- Pushes up one side of a tipping tray from a crank below the deck; two work side by side.
- Datum: lower pivot. The upper pivot is 131 mm away, and both axes are parallel.
- Lower pivot: the crank's 7.96 mm journal, 4.4 mm long, running in a flanged plastic bush, 8 x 10 x 4 mm with a 15 mm flange.
- Upper pivot: a shoulder screw that turns in the tray's own bush. Its 8 mm shoulder must seat tight on this part, and its M4 thread reaches 6 mm beyond.
- Deck slot: 10 mm wide. The upper end is passed through it at assembly.
- Load: 300 N of compression, if one side takes all of the drive's peak with the crank square to this part. Near dead centre the drive's torque is limited, so the load is no higher there.
- Dusty, -10 to 55 °C; 60 strokes an hour or more.
- 6,000 a year.

A straight strut with two eyes can be a flat stamping. DC01, 3 mm thick, is enough: as a pinned strut it buckles at π² × 210,000 × 31.5 / 131² = 3.8 kN, against 300 N.

The shank is 14 mm wide and widens into eyes of 10 mm radius, with 12 mm fillets between. The lower eye is reamed to 10 mm for the bush, whose 3 mm body matches the sheet. Around it 2 × 5 × 3 = 30 mm² remain, which 300 N loads with 10 MPa.

The upper eye needs a firm thread, and DC01 is too soft for one in 3 mm of sheet. It therefore has a 5.4 mm hole for a self-clinching nut. The screw's shoulder is drawn against the flat face, so that only the bush turns. With the nut's 2 mm the link is 5 mm thick, and passes the slot.

The model, in build123d:

```python
"""Lift link."""

from build123d import *

CLINCH = {4: (5.4, 7.9), 5: (6.4, 8.7)}  # self-clinching nuts: hole, body
LINK_L = 131
LINK_T = 3
BUSH_D = 10
EYE_R = 10

with BuildPart() as link:
    with BuildSketch() as outline:
        Rectangle(LINK_L, 14, align=(Align.MIN, Align.CENTER))
        with Locations((0, 0), (LINK_L, 0)):
            Circle(EYE_R)
        fillet([v for v in outline.vertices() if abs(v.Y) > 1], 12)
    extrude(amount=LINK_T)
    Hole(BUSH_D / 2)
    with Locations((LINK_L, 0)):
        Hole(CLINCH[4][0] / 2)

result = link.part
```
